Each front bearing of a toy car hangs one grid pitch below the frame, and this bracket carries it. Take the axle, along x, as origin, with y backward. The frame offers an 8 mm hole facing forward at y = -5, z = 10 mm, 6.5 mm deep, beaded to 7.84 mm at 3.1 to 3.4 mm. From that hole outward, the frame's front flange, 1.5 mm thick, has a flat underside at z = 5 mm. The bushing enters along x at the bracket's outer face, x = 5 mm, with a sprung 8 mm peg 4.8 mm long. A second bracket stands beside it at 10 mm pitch on the same axle, and the two must not swing on their pegs. One wheel may take the whole car, 0.63 N at 41.5 mm from the middle of the axle, which puts 1.6 N on its bearing. 100,000 a year, fitted and removed by children.

The two holes lie at right angles and 10 mm apart, so the part is a plate with a peg at the top and an eye below. The plate is 2.5 mm thick, 10 mm wide and 20 mm high. Being a full pitch wide, it lies flat against its partner, which keeps it from swinging inward on its peg. The top of the eye meets the flat underside of the frame's flange at z = 5 mm, which keeps it from swinging outward.

The eye is 10 mm long with an 8 mm hole right through, so a bushing fits from either side and one part serves left and right. A slide forms this hole, so it has no bead, and the bushing's sprung collar grips the plain wall. The peg is slit, and its 8.12 mm collar clicks behind the frame's bead.

ABS is stiff enough: 1.6 N, some 12 mm from the peg's root, puts at most 20 N mm on it. A pocket 7 mm square and 1.3 mm deep in front thins the wall before the eye from 3.5 to 2.2 mm, which limits sink in moulding. A notch at the top takes a separator lever.

CAD program (CadQuery, mm):

```python
"""Angle adapter. The 90 degree adapter: a plate with a peg along y, and one pitch below it an eye along x at the origin."""

import math
import cadquery as cq

PITCH = 10
HALF = PITCH / 2
HOLE = 8  # the kit's peg hole
LEAD = 0.3  # lead-in of holes, pegs and sockets
PLAY = 0.1  # of every rigid face in its hole or socket
BEAD_D = 0.98 * HOLE  # as much as ABS strips from a core pin
BEAD_RAMP, BEAD_CREST, BEAD_BACK = 2.5, (3.1, 3.4), 3.6  # depths: a long ramp in, a short one out
PEG_D, NECK_D = HOLE - PLAY, BEAD_D - PLAY
PEG_L, PEG_BORE = 4.8, 5.8
PEG_SLIT, SLIT_ROOT = 1.2, 0.4  # width, and where it begins
COLLAR_D = HOLE + 0.12  # drawn into the hole, so that a peg doesn't rattle or swivel; it springs in 0.14 a side over the bead
COLLAR_W, COLLAR_CREST = 3.2, (3.65, 4)  # it stands only on the four corners beside the slit, which give
DRAFT = 0.8
TAPER = math.tan(math.radians(DRAFT))
PRY_W, PRY_DEEP = 2.5, 0.5  # notches for the separator lever
ANGLE_PLATE, ANGLE_R, ANGLE_WINDOW, ANGLE_POCKET = 2.5, 4, 7, 1.3
UP = True, True, False


def turned(points):
    """The solid of a (radius, z) outline about z."""
    return cq.Workplane("XZ").polyline(points).close().revolve(360, (0, 0, 0), (0, 1, 0))


def peg(slit_root=SLIT_ROOT):
    """The kit's hollow peg, standing on z = 0 and slit along x: root, neck and collar."""
    r, neck, collar, bore = PEG_D / 2, NECK_D / 2, COLLAR_D / 2, PEG_BORE / 2
    root, nose, tip = BEAD_RAMP - LEAD, PEG_L - LEAD, neck - LEAD / 3
    pin = turned([(bore + LEAD, BEAD_CREST[1]), (neck, BEAD_CREST[1]), (collar, COLLAR_CREST[0]), (collar, COLLAR_CREST[1]), (tip, PEG_L), (bore + LEAD, PEG_L)])
    pin = pin.intersect(cq.Workplane("XY").box(PITCH, COLLAR_W, PEG_L, centered=UP))
    pin = pin.union(turned([(bore, -PLAY), (r + TAPER * (root + PLAY), -PLAY), (r, root), (neck + TAPER * (BEAD_CREST[1] - BEAD_RAMP), BEAD_RAMP),
                            (neck - TAPER * (nose - BEAD_CREST[1]), nose), (tip, PEG_L), (bore + TAPER * PEG_L, PEG_L)]))
    return pin.cut(cq.Workplane("XY", origin=(0, 0, slit_root)).box(PITCH, PEG_SLIT, PEG_L, centered=UP))


def hole(depth):
    """A blind peg hole without a bead, from z = 0 down: lead-in and seat, all drafted. The collar grips by its spring alone."""
    r = HOLE / 2
    return turned([(0, 0), (0, -depth), (r - TAPER * (depth - BEAD_BACK), -depth), (r, -BEAD_BACK),
                   (r, -BEAD_RAMP), (r + TAPER * (BEAD_RAMP - LEAD), -LEAD), (r + LEAD * 2 / 3, 0)])


def through_hole(length):
    """Two such holes that meet at z = 0."""
    return hole(length / 2).translate((0, 0, length / 2)).mirror("XY", union=True)


eye = HALF - HALF * TAPER
plate = (
    cq.Workplane("XZ", origin=(0, -HALF, HALF))
    .rect(PITCH, 2 * PITCH)
    .extrude(ANGLE_PLATE)
    .edges("|Y and >Z")
    .fillet(ANGLE_R)
)
lug = (
    cq.Workplane("YZ")
    .moveTo(-HALF, -HALF)
    .lineTo(0, -eye)
    .threePointArc((eye, 0), (0, eye))
    .lineTo(-HALF, HALF)
    .close()
    .extrude(HALF, both=True)
)  # the eye
window = (
    cq.Workplane("XZ", origin=(0, -HALF - ANGLE_PLATE, 0))
    .rect(ANGLE_WINDOW, ANGLE_WINDOW)
    .extrude(-ANGLE_POCKET)
    .edges("|Y")
    .fillet(1)
)
notch = cq.Workplane("XY", origin=(0, -HALF, PITCH + HALF)).box(PRY_W, 2 * PRY_DEEP, 2 * PRY_DEEP)

result = (
    plate.union(lug)
    .union(peg().rotate((0, 0, 0), (1, 0, 0), -90).translate((0, -HALF, PITCH)))
    .cut(through_hole(PITCH).rotate((0, 0, 0), (0, 1, 0), 90))
    .cut(window)
    .cut(notch)
)
```
